For shows, a small robot arm plays drums. This part joins the drumstick and its plastic holder to the arm's tool face.

- Datum: tool face, z = 0, outward positive.
- Arm: 20 mm centring bore 4 mm deep; four M5 threads, 7 mm deep, on a 31.5 mm circle at 45°; a 5 mm dowel on that circle at 0°.
- Stick: 14.4 mm across, its butt at z = 15 mm, exchanged without taking the tool off.
- Holder: a tube 69.8 mm inside and 75.8 mm outside at its foot, standing at z = 25 mm. Four M3 screws enter radially at z = 32 mm, at 72°, 108°, 252° and 288°; a 6 mm access hole is at 90°.
- The whole tool weighs 0.5 kg and stops at 40 m/s².

A stop loads the tool with only 0.5 × 40 = 20 N, so turned 6061-T6 is strong enough and keeps it light.

The stem is 40 mm across, with a 3 mm spigot for the arm's bore. At z = 23 it widens to a 2 mm rim for the holder to stand on. Above that a 69.6 mm boss fills the holder's foot and takes the four radial M3 threads.

The stick sits 24 mm deep in a 14.75 mm bore, loose enough for wood that varies. An M5 set screw at 90° clamps it and is reached through the holder's hole, so a broken stick is changed in place.

The M5 mounting screws sink 20 mm from the front, which leaves 19 mm to clamp. A 25 mm screw then enters the arm by 6 mm. Their 10 mm wells break the stem's side by 0.75 mm over the last 4 mm; I accept this at such loads.

The model, in FreeCAD:

```python
"""Tool adapter. Here the arm's tool face lies at z = 75 (HAND), so every z is 75 mm more than in the brief."""

import math

import FreeCAD as App
import Part
from FreeCAD import Vector

Y = Vector(0, 1, 0)
Z = Vector(0, 0, 1)
HAND = 75
SLIP = 0.03  # play of a pilot, taken off the shaft
LEAD = 0.5  # lead-in chamfer
PITCH = {3: 0.5, 5: 0.8}
CLEAR = {5: 5.5}
FLANGE_D = 40
FLANGE_PCD = 31.5
FLANGE_BORE = 20
TOOL_FACE, TOOL_END, TOOL_GRUB, TOOL_SCREWS = 100, 114, 107, (72, 108, 252, 288)
HOLDER = 77
HOLDER_WALL = 3
STICK_AT = 90
STICK_BORE = 14.75


def circle(pcd, angles, z=0):
    """Points of a bolt circle; a count in place of the angles spaces them evenly, half a step off the X axis."""
    angles = [(k + 0.5) * 360 / angles for k in range(angles)] if isinstance(angles, int) else angles
    return [Vector(pcd / 2 * math.cos(math.radians(a)), pcd / 2 * math.sin(math.radians(a)), z) for a in angles]


def facing(point, out):
    return App.Placement(point, App.Rotation(Z, out))


def broken(profile):
    """The corners of a half section (r, z, chamfer), with the chamfers worked in."""
    points = []
    for before, corner, after in zip([profile[-1], *profile], profile, [*profile[1:], profile[0]]):
        r, z = corner[:2]
        steps = [(other, corner[2] / math.dist(other[:2], (r, z))) for other in (before, after)] if len(corner) > 2 else [(corner, 0)]
        points += [(r + (other[0] - r) * k, z + (other[1] - z) * k) for other, k in steps]
    return points


def half_section(profile):
    points = [Vector(r, 0, z) for r, z in broken(profile)]
    return Part.Face(Part.makePolygon(points + points[:1]))


def turned(profile):
    return half_section(profile).revolve(Vector(0, 0, 0), Z, 360)


def cutters(cuts):
    """What the cuts take away. A tapped hole is drilled three pitches deeper than its thread."""
    solids = []
    for kind, points, out, d, depth in cuts:
        r = d / 2
        shape = [(0, 0), (r, 0), (r, -depth), (0, -depth)]
        if kind == "tap":
            core, end = (d - PITCH[d]) / 2, depth + 3 * PITCH[d]
            shape = [(0, 0), (r, 0), (r, -depth), (core, -depth), (core, -end), (0, -end - 0.36 * core)]
        if kind == "ream":
            shape = [(0, 0), (r, 0), (r, -depth - 0.3), (r - 0.1, -depth - 0.3), (r - 0.1, -depth - 1), (0, -depth - 1 - 0.36 * (r - 0.1))]
        tool = turned(shape)
        solids += [tool.transformed(facing(p, out).toMatrix()) for p in points]
    return solids


def pilot(d, play=SLIP):
    return (d - play) / 2


TOOL_BOSS = HOLDER / 2 - HOLDER_WALL - 0.7

# half section (r, z, chamfer) about Z, and the holes that follow
profile = [(0, HAND - 3), (pilot(FLANGE_BORE), HAND - 3, LEAD), (pilot(FLANGE_BORE), HAND), (FLANGE_D / 2, HAND, LEAD), (FLANGE_D / 2, TOOL_FACE - 2),
           (HOLDER / 2, TOOL_FACE - 2, LEAD), (HOLDER / 2, TOOL_FACE), (TOOL_BOSS, TOOL_FACE), (TOOL_BOSS, TOOL_END, 1), (STICK_BORE / 2, TOOL_END, 1),
           (STICK_BORE / 2, STICK_AT), (0, STICK_AT)]
# a machined feature: kind (spot, drill, ream or tap), points, out, d, depth
cuts = [("spot", circle(FLANGE_PCD, 4, TOOL_END), Z, 10, TOOL_END - HAND - 19),
        ("drill", circle(FLANGE_PCD, 4, HAND + 19), Z, CLEAR[5], 19),
        ("ream", circle(FLANGE_PCD, [0], HAND), -Z, 5, 6),
        ("tap", [Vector(0, TOOL_BOSS, TOOL_GRUB)], Y, 5, TOOL_BOSS - 4.5),
        *(("tap", [p], Vector(p.x, p.y, 0), 3, 7.5) for p in circle(2 * TOOL_BOSS, TOOL_SCREWS, TOOL_GRUB))]

result = turned(profile).cut(cutters(cuts))
Part.show(result)
```
